Four of these carry a 52 g toy, whose arm rests on a mast 124 mm high. It should stand a side push of 0.2 N up there without tipping.

Take the toy's centre and the floor as datum. Each leg leaves a hub through an arch 22.6 mm wide at the floor and 9.2 mm high, with 7.6 mm top corners, about 24 to 30 mm out. Inside, a peg for a 3.6 mm hole hangs 20 mm out and 5.8 mm to the right, looking outward. It runs from 5.2 mm up almost to the floor, below a 4.8 mm post that presses down with about 8 N when the toy is built. The leg is pushed on from below by hand.

In the kit's airboat, another build from the same parts, two legs turned end to end must plug together as a float, which carries a cross-shaped strut with arms 3.6 x 1.2 mm, 31.5 mm out. That makes 800,000 a year.

Tipping sets the reach. With the tip 88.5 mm out, the line between two legs lies 63 mm from the centre, so 0.51 N × 63 / 124 = 0.26 N tips the toy.

At 800,000 a year the leg is injection moulded in ABS, as a shell open below with 1.2 mm walls. Two cross ribs stiffen it and stop 0.6 mm above the floor, so the rim stands flat.

A 1.8 mm tab lies on the floor and takes the post's push straight down. Its hole is lengthened by a collar to 5.2 mm, so that a push on the leg's end jams it on the peg instead of tilting it off.

For the float, one rim has a step and the end wall an opening, which let the other leg's tab and collar in with 0.2 mm to spare. A ribbed boss inside snaps into that collar. The strut's cross-shaped socket hangs from the roof.

Two legs must be pushed straight together, as from below only one of the two tabs can enter. The boss hangs down to 3.6 mm and would meet the side of a closed 5.2 mm collar, so the collar has a slot from 3.4 mm up, in its side toward the tab's tip. The slot narrows from 4.0 mm at its mouth to 3.3 mm at the hole. The boss is 3.5 mm wide over its rib, so it springs the slot open by 0.2 mm and snaps in; on the edge of a straight 3.3 mm slot the rib would catch. When the leg's end is pushed up, the collar's top bears on the peg with the side away from the slot, so it still jams.

The other leg's tab also lies beside the strut, whose arm reaches 1.8 mm from the middle. A tab 9.4 mm wide would reach to 1.6 mm and block the strut by 0.2 mm. So the tab is 9.0 mm wide and ends 2.0 mm from the middle, which leaves 0.2 mm of room.

The part in build123d (millimetres):

```python
"""Leg."""

import functools
import math
from build123d import *

WALL = 1.2
RIB = 1.0
DRAFT = 1
CRUSH = 0.2  # here only the margin of the cylinder that cuts the boss's lead-in
PLUG_CRUSH = 0.12  # over its crush ribs the float's boss is so much larger than the collar's hole
CRUSH_R = 0.3
CORE_PLAY = 0.1  # between its ribs, at its root, it is so much smaller than that hole
PEG_D = 1.6  # the bore that cores the float's boss
LEAD_IN = 0.3
LEG_TIP = 88.5
LEG_ROOT = 24
LEG_W = 22.4
LEG_H = 9.2
LEG_R = 7.6
LEG_NOSE = 17
LEG_RIBS = (39, 67)
TAB_L = 9.5
TAB_W = 9.0  # in a float it ends 0.2 short of the strut in the other leg
TAB_T = 1.8
TAB_HOLE_D = 3.6
TAB_HOLE = (20, -5.8)
TAB_COLLAR_D = 5.4  # lengthens the hole, so that a push on the leg's end jams it on its peg
TAB_COLLAR_Z = 5.2
TAB_SLOT = (3.3, 4, 3.4)  # lets a second leg's boss snap into the collar from the tab's tip: width at the hole, at the mouth, lower edge
FLOAT_PLAY = 0.2  # round the tab and collar of a second leg, when two make a float
FLOAT_BOSS_Z = 3.6  # the boss that enters that collar ends here
STRUT_SOCKET_X = 31.5  # cross-shaped socket for the kit's airboat
STRUT_SOCKET = (3.6, 1.2)
STRUT_SOCKET_Z = 3
LEG_RIB_Z = 0.6  # the ribs stay off the floor
LEG_SPINE_Z = 4.5
LEG_BOSS_DEPTH = 7
TAB_R = 1.5
SLOPE = math.tan(math.radians(DRAFT))


def drafted_box(x, y, length, width, root, tip):
    """A rib or block of that size at its tip, which thickens toward its root."""
    more = SLOPE * abs(tip - root)
    with BuildPart(mode=Mode.PRIVATE) as block:
        for z, grow in ((root, more), (tip, 0)):
            with BuildSketch(Plane.XY.offset(z)), Locations((x, y)):
                Rectangle(length + 1.2 * grow, width + 1.2 * grow)
        loft(ruled=True)
    return block.part


def drafted_boss(x, y, d, root, tip, slope=SLOPE):
    """A round boss of that diameter at its tip, which thickens toward its root."""
    way = 1 if tip > root else -1
    return Solid.make_cone(d / 2 + slope * abs(tip - root), d / 2, abs(tip - root), Plane((x, y, root), z_dir=(0, 0, way)))


def peg(x, y, d, root, tip, crush=CRUSH, slope=SLOPE):
    """A peg for a socket of that diameter: a drafted core with three straight crush ribs and a lead-in."""
    with BuildPart(mode=Mode.PRIVATE) as pin:
        add(drafted_boss(x, y, d - CORE_PLAY - 2 * slope * abs(tip - root), root, tip, slope))
        with Locations((x, y, (root + tip) / 2)):
            with PolarLocations((d + crush) / 2 - CRUSH_R, 3, 90):
                Cylinder(CRUSH_R, abs(tip - root))
        with BuildPart(mode=Mode.INTERSECT) as blunt:
            with Locations((x, y, (root + tip) / 2)):
                Cylinder(d / 2 + CRUSH, abs(tip - root))
            chamfer(blunt.edges().group_by(Axis.Z)[-1 if tip > root else 0], LEAD_IN + CRUSH)
    return pin.part


@functools.cache
def leg_hull(inset=0.0):
    """The leg's solid form, a float's hull, or that form less a wall."""
    half, high, shoulder = LEG_W / 2 - inset, LEG_H - inset, LEG_TIP - LEG_NOSE
    with BuildPart(mode=Mode.PRIVATE) as bow:
        with BuildSketch(Plane.YZ) as section:
            Polygon((0, 0), (half, 0), (half - 2 * SLOPE * high, high), (0, high), align=None)
            fillet(section.vertices().group_by(Axis.Y)[-1].sort_by(Axis.X)[-1], LEG_R - inset)
        revolve(axis=Axis((0, 0, 0), (0, 0, -1)), revolution_arc=180)
        scale(by=((LEG_NOSE - inset) / half, 1, 1), about=(0, 0, 0))
    with BuildPart(mode=Mode.PRIVATE) as hull:
        add(Pos(shoulder, 0, 0) * bow.part)
        with BuildSketch(Plane.YZ.offset(shoulder)):
            add(section.sketch_local)
            mirror(about=Plane.YZ)
        extrude(amount=LEG_ROOT - shoulder)
        split(bisect_by=Plane((LEG_ROOT + inset, 0, 0), z_dir=(1, 0, -SLOPE)))
    return hull.part


def float_way():
    """The step in one rim and the opening in the end wall, which the tab and collar of a second leg pass."""
    near = LEG_W / 2 - TAB_W - 2 * FLOAT_PLAY
    with BuildPart(mode=Mode.PRIVATE) as opening:
        with Locations((LEG_ROOT - 1, near, 0)):
            Box(WALL + 1.5, LEG_W / 2, TAB_COLLAR_Z + FLOAT_PLAY, align=Align.MIN)
        add(Pos(-3, 0, 0) * leg_hull(WALL), mode=Mode.INTERSECT)
        with Locations((LEG_ROOT - 1, near, 0)):
            Box(TAB_L + 1 + FLOAT_PLAY, LEG_W / 2, TAB_T + FLOAT_PLAY, align=Align.MIN)
    return opening.part


boss_x, boss_y = 2 * LEG_ROOT - TAB_HOLE[0], -TAB_HOLE[1]
with BuildPart() as room:
    add(leg_hull(WALL))
    for x in LEG_RIBS:
        add(drafted_box(x, 0, RIB, LEG_W, LEG_H, LEG_RIB_Z), mode=Mode.SUBTRACT)
    add(drafted_box((LEG_ROOT + LEG_RIBS[0]) / 2, 0, LEG_RIBS[0] - LEG_ROOT, RIB, LEG_H, LEG_SPINE_Z), mode=Mode.SUBTRACT)
    add(peg(boss_x, boss_y, TAB_HOLE_D, LEG_H, FLOAT_BOSS_Z, PLUG_CRUSH), mode=Mode.SUBTRACT)
    add(drafted_boss(boss_x, boss_y, PEG_D, 0, LEG_BOSS_DEPTH))
    for size in (STRUT_SOCKET, STRUT_SOCKET[::-1]):
        add(drafted_box(STRUT_SOCKET_X, 0, size[0] + 2 * RIB, size[1] + 2 * RIB, LEG_H, STRUT_SOCKET_Z), mode=Mode.SUBTRACT)
    for size in (STRUT_SOCKET, STRUT_SOCKET[::-1]):
        add(drafted_box(STRUT_SOCKET_X, 0, *size, STRUT_SOCKET_Z - 1, LEG_H - WALL))
with BuildPart() as leg:
    add(leg_hull())
    add(room.part, mode=Mode.SUBTRACT)
    add(float_way(), mode=Mode.SUBTRACT)
    with BuildSketch() as tab:
        with Locations((LEG_ROOT - TAB_L, -LEG_W / 2 + 0.2)):
            Rectangle(TAB_L + WALL / 2, TAB_W, align=Align.MIN)
        fillet(tab.vertices().group_by(Axis.X)[0], TAB_R)
    extrude(amount=TAB_T)
    add(drafted_boss(*TAB_HOLE, TAB_COLLAR_D, TAB_T, TAB_COLLAR_Z))
    add(drafted_box((TAB_HOLE[0] + LEG_ROOT + WALL / 2) / 2, TAB_HOLE[1], LEG_ROOT + WALL / 2 - TAB_HOLE[0], RIB, TAB_T, TAB_COLLAR_Z))  # ties the collar to the end wall
    with Locations((*TAB_HOLE, TAB_COLLAR_Z)):
        CounterSinkHole(TAB_HOLE_D / 2, TAB_HOLE_D / 2 + LEAD_IN, TAB_COLLAR_Z + 1, 90)
    throat, mouth, slot_z = TAB_SLOT
    with BuildSketch(Plane.XY.offset(slot_z)), Locations(TAB_HOLE):  # the flare leads the boss's crush rib in
        Polygon((0, -throat / 2), (0, throat / 2), (-0.7, throat / 2), (-1.8, mouth / 2), (-3, mouth / 2),
                (-3, -mouth / 2), (-1.8, -mouth / 2), (-0.7, -throat / 2), align=None)
    extrude(amount=TAB_COLLAR_Z, mode=Mode.SUBTRACT)

result = leg.part
```
